After assembly, a 2 kg servo rotor is balanced by drilling metal away at both ends. Its laminated core and magnets must not be drilled, so each end needs something that can be. Allow for 30 g mm of correction at each end.

The part sits on a 28.04 mm steel shaft seat, directly against the core. At the front there is exactly 6 mm between the core and a 32 mm shaft collar. The rotor later passes through a 69 mm stator bore. The part must not lead flux between the magnets, whose backs lie 28.5 mm from the axis. It runs at 2,500 rpm and may reach 100 °C. It must not turn or creep on the shaft. With two in each motor, we use 6,000 a year.

Aluminium is non-magnetic, drills cleanly and costs little inertia, so the ring is turned and parted from 6061 bar.

The 6 mm thickness fills the gap between collar and core. An outside diameter of 58 passes the stator bore freely and leaves a band 15 mm wide for drilling. A flat-bottomed 6 mm hole, 5 deep, at radius 24 removes 0.38 g, or about 9 g mm. Four neighbouring holes therefore make the 30 g mm.

The bore is 27.98, a press of 0.06 mm. Heated by 80 K, aluminium outgrows the steel by 28 × 11.5e-6 × 80 = 0.026 mm, so the ring still grips at 100 °C. All edges have 0.3 mm chamfers, which also lead the ring on to its seat.

CAD program (FreeCAD, mm):

```python
"""Balance ring."""

import FreeCAD as App
import Part
from FreeCAD import Vector

EDGE = 0.3
CORE_BORE = 28
RING_D, RING_T, RING_BORE = 58, 6, CORE_BORE - 0.02


def ring(r0, r1, z0, z1):
    base = Vector(0, 0, z0)
    outer = Part.makeCylinder(r1, z1 - z0, base)
    return outer.cut(Part.makeCylinder(r0, z1 - z0, base))


inside = RING_BORE
outside = RING_D
length = RING_T
c = EDGE

part = ring(inside / 2, outside / 2, 0, length)
part = part.makeChamfer(c, [e for e in part.Edges if isinstance(e.Curve, Part.Circle)])

result = part
Part.show(result)
```
